This part is the cylinder and nose of a robot-mounted air nipper. Positions are from the blade pivot axis, positive to the rear.
- Outside: 45 mm round. The nipper is held by its cap, which is screwed to the robot's chuck plate.
- Blade set: 12.2 mm thick over the hollow rivet on which its halves turn, and through which the pivot bolt passes; slides in from the front; tails spread up to 29.4 mm at 21 mm.
- Pivot: M4 bolt across the nose in two flanged bushes, with 6.025 mm press shanks 2.2 mm long and 9.5 mm flanges. The flanges seat 8.5 mm either side of the middle.
- Piston: 39.88 mm diameter, with a 2.5 mm O-ring that stands at 40.6 mm; enters from the rear. It must be caught if its front passes 21 mm.
- Return spring: 38.5 mm outside, seated at 21 mm.
- Cap: shoulder at 99.5 mm; 10 mm spigot with M42 × 1 thread; 42.3 mm pilot and O-ring in its first 3.5 mm.
- Loads: 0.6 MPa inside; 754 N forward on the pivot.
- 1,000 a year, in oil mist and plastic dust.

The barrel, bore, thread and nose cone are round about one axis, so the body is turned from 6061-T6 bar, then milled and anodised.

The 40 mm bore leaves a 2.5 mm wall. The thinnest wall under pressure is 1.3 mm, at the thread relief, where the hoop stress at 0.6 MPa is 0.6 × 21.2 / 1.3 = 10 MPa. The bore stops at 21 mm, and that floor both seats the spring and catches the piston. Behind the bore, a 2 mm taper eases the O-ring in, followed by a thread relief, the M42 × 1 thread and a smooth 42.4 mm seat for the cap's seal.

The slot is 12.3 mm wide, 0.1 mm over the blade set, so the bolt can draw the cheeks in. A 12.3 × 37 mm window lets the spread tails through to the bore.

The cheeks are flat, 23 mm across, and sweep out at R18 to the foot of the nose. Counterbores of 10 mm take the bush flanges. Each 6 mm bush seat carries 377 N over the 1.6 mm of full contact between the chamfers, about 39 MPa.

The part in CadQuery (millimetres):

```python
"""Body."""

import cadquery as cq

EDGE = 0.3  # edge break and small lead-in
BODY_D = 45
LENGTH = 129
CAP_L = 20
TIP_X, TIP_D, TIP_R = -9.5, 20, 1.5
NOSE_L = 30
NOSE_X = TIP_X + NOSE_L
SEAM_X = TIP_X + LENGTH - CAP_L
BLADE_T = 11.9
RIVET_PROUD = 0.15  # each side, so that the nut clamps the rivet and leaves the halves free
SET_T = BLADE_T + 2 * RIVET_PROUD
SLOT_W, SLOT_L = SET_T + 0.1, 23  # the set slides in either way round; the nut then draws the cheeks onto the rivet
CHEEKS_W, SCALLOP_X, SCALLOP_R = 23, 4, 18
RECESS_D, RECESS_Y = 10, 8.5  # counterbores for the bolt's head and nut
BORE_D, BORE_X = 40, 21  # cylinder bore; its floor seats the spring and catches the piston's front if it overruns
WINDOW_H, WINDOW_R = 37, 4.5  # way for the blade tails from the slot into the bore
SEAL_BORE_D, SEAL_BORE_L, SEAL_LEAD_L = 42.4, 4, 1  # seat of the cap's O-ring
CAP_THREAD_D, CAP_PITCH = 42, 1  # M42 x 1, tightened on its shoulder with 35 N m
SPIGOT_L = 10
RELIEF_W, BORE_LEAD_L = 2, 2  # thread relief, and the taper that eases the piston's seal in
BUSH_D = 6


def body_bore():
    """The inside of the body from the rear face forward, as (x, radius)."""
    seal, thread, relief_x = SEAL_BORE_D / 2, CAP_THREAD_D / 2, SEAM_X - SPIGOT_L - RELIEF_W
    return [
        (SEAM_X, seal + EDGE), (SEAM_X - SEAL_LEAD_L, seal),
        (SEAM_X - SEAL_BORE_L, seal), (SEAM_X - SEAL_BORE_L - (seal - thread), thread),
        (relief_x + RELIEF_W, thread), (relief_x + RELIEF_W, seal), (relief_x, seal),
        (relief_x, thread - CAP_PITCH / 2), (relief_x - BORE_LEAD_L, BORE_D / 2),
        (BORE_X, BORE_D / 2),
    ]


body = (
    cq.Workplane("XY")
    .polyline([
        (TIP_X, 0), (TIP_X, TIP_D / 2), (NOSE_X, BODY_D / 2),
        (SEAM_X - EDGE, BODY_D / 2), (SEAM_X, BODY_D / 2 - EDGE),
        *body_bore(), (BORE_X, 0),
    ])
    .close()
    .revolve(360, (0, 0, 0), (1, 0, 0))
    .edges("<X").fillet(TIP_R)
)

# Cheeks: a flat that sweeps out to the foot of the nose
scallops = (
    cq.Workplane("XY", origin=(SCALLOP_X - NOSE_L / 2, 0, 0))
    .pushPoints([(0, CHEEKS_W / 2 + SCALLOP_R), (0, -CHEEKS_W / 2 - SCALLOP_R)])
    .slot2D(NOSE_L + 2 * SCALLOP_R, 2 * SCALLOP_R)
    .extrude(BODY_D / 2, both=True)
)
body = body.cut(scallops)

# Blade slot with its lead-in
tip = cq.Workplane("XY", origin=(TIP_X, 0, 0))
slot = tip.box(SLOT_L, SLOT_W, BODY_D, centered=(False, True, True))
lead_in = (
    cq.Workplane("XY", origin=(TIP_X, 0, 0))
    .polygon(4, SLOT_W + 2 * EDGE)
    .extrude(BODY_D / 2, both=True)
)
window = (
    cq.Workplane("YZ", origin=(TIP_X + SLOT_L, 0, 0))
    .rect(SLOT_W, WINDOW_H)
    .extrude(BORE_X - TIP_X - SLOT_L)
    .edges("|X").fillet(WINDOW_R)
)
body = body.cut(slot).cut(lead_in).cut(window)

# Bush seats, reamed in line, and their counterbores
for plane, y in (("XZ", -RECESS_Y), ("ZX", RECESS_Y)):
    seat = cq.Workplane(plane, origin=(0, y, 0))
    body = (
        body.copyWorkplane(seat)
        .circle(RECESS_D / 2)
        .cutBlind(BODY_D / 2)
        .copyWorkplane(seat)
        .cskHole(BUSH_D, BUSH_D + 2 * EDGE, 90, RECESS_Y)
    )

result = body
```
